The forearm of a wafer robot turns on this shaft, which also brings it the torque of the belt pulley below. Height zero is the forearm's underside; up is positive.

- Forearm: 4.5 mm floor with a 28 mm pilot bore and six countersunk M3 screws from above on a 40 mm circle.
- Crossed roller bearing 30 × 55 × 10 mm: inner ring from -14.5 to -4.5 mm. Its seals begin at 41 mm diameter and mustn't be touched.
- Pulley: bears on the ring's lower face, enters its bore by 2 mm, and is held by four M3 screws from below on a 24 mm circle, one of them 45° round from a forearm screw, as the belt's teeth set the forearm's heading. The ring must be clamped between you and it.
- Fixed housing: 48 mm bore round you, from -4.5 to -1 mm. Keep dust in.
- A fixed post, 16 mm across, stands on the axis.

Peak torque is 9 N m. We need 600 a year, for clean air.

All the fits are concentric and the piece is only 14.3 mm long, so I turn it from stainless 303, which cuts well and needs no plating.

The journal is 30 mm across and ends 0.2 mm short of the pulley's spigot, so the screws clamp the bearing's ring and not shaft against pulley. Above it a 35 mm collar, 1 mm high, bears on the ring and keeps the wide flange off the seals.

The flange is 47 mm across. In the 48 mm housing that leaves a 0.5 mm gap all round as a dust seal. It is 3.5 mm thick, which gives the forearm's M3 screws seven threads. A pilot of 27.96 mm centres the forearm.

An 18 mm bore clears the post by 1 mm. The pulley's threads then have 1.5 mm of wall on each side. At 9 N m their 12 mm radius gives 750 N, or about 190 N a screw.

CAD program (CadQuery, mm):

```python
"""Elbow shaft. The forearm's seat lies on z = 0."""

import cadquery as cq

ELBOW_BEARING = (30, 55, 10, 42.1, 3.8)
LINK_Z = 651.5
LINK_H = 39.5
FOREARM_Z = 697.5
ELBOW_SPIGOT_L = 8
ELBOW_PULLEY_BOLTS = 24
FOREARM_BOLTS = 40
ELBOW_PILOT = 28
ELBOW_BORE = 18
ELBOW_FLANGE_D = 47
ELBOW_COLLAR_T = 1
ELBOW_ABUTMENT = (35, 48)
METRIC = {2: (2.4, 0.4, 3.8, 1.5), 2.5: (2.9, 0.45, 4.5, 2), 3: (3.4, 0.5, 5.5, 2.5), 4: (4.5, 0.7, 7, 3), 5: (5.5, 0.8, 8.5, 4), 6: (6.6, 1, 10, 5), 8: (9, 1.25, 13, 6)}
FINE_BREAK = 0.3
PILOT_PLAY = 0.04
PILOT_H = 2
NIP = 0.2  # left between two pieces that clamp a bearing's ring


def tap(part, bolts, count, start, m, depth):
    """Blind threads from the lowest face, drilled three pitches deeper."""
    pitch = METRIC[m][1]
    for d, length in ((m - pitch, depth + 3 * pitch), (m, depth)):
        part = part.faces("<Z").workplane().polarArray(bolts / 2, start, 360, count).hole(d, length)
    return part


ELBOW_BEARING_H = LINK_Z + LINK_H - ELBOW_SPIGOT_L - FOREARM_Z  # from the forearm's underside

low, shoulder = ELBOW_BEARING_H + PILOT_H + NIP, ELBOW_BEARING_H + ELBOW_BEARING[2]
shaft = (
    cq.Workplane("XY", origin=(0, 0, low))
    .circle(ELBOW_BEARING[0] / 2)
    .extrude(shoulder - low)
    .faces("<Z")
    .edges()
    .chamfer(FINE_BREAK)
    .faces(">Z")
    .workplane()
    .circle(ELBOW_ABUTMENT[0] / 2)
    .extrude(ELBOW_COLLAR_T)
    .faces(">Z")
    .workplane()
    .circle(ELBOW_FLANGE_D / 2)
    .extrude(-(shoulder + ELBOW_COLLAR_T))
    .faces(">Z")
    .workplane()
    .circle((ELBOW_PILOT - PILOT_PLAY) / 2)
    .extrude(PILOT_H)
    .faces(">Z")
    .workplane()
    .hole(ELBOW_BORE)
    .faces(">Z")
    .workplane()
    .polarArray(FOREARM_BOLTS / 2, 0, 360, 6)
    .hole(3)
)
shaft = tap(shaft, ELBOW_PULLEY_BOLTS, 4, 45, 3, 6.5)

result = shaft
```
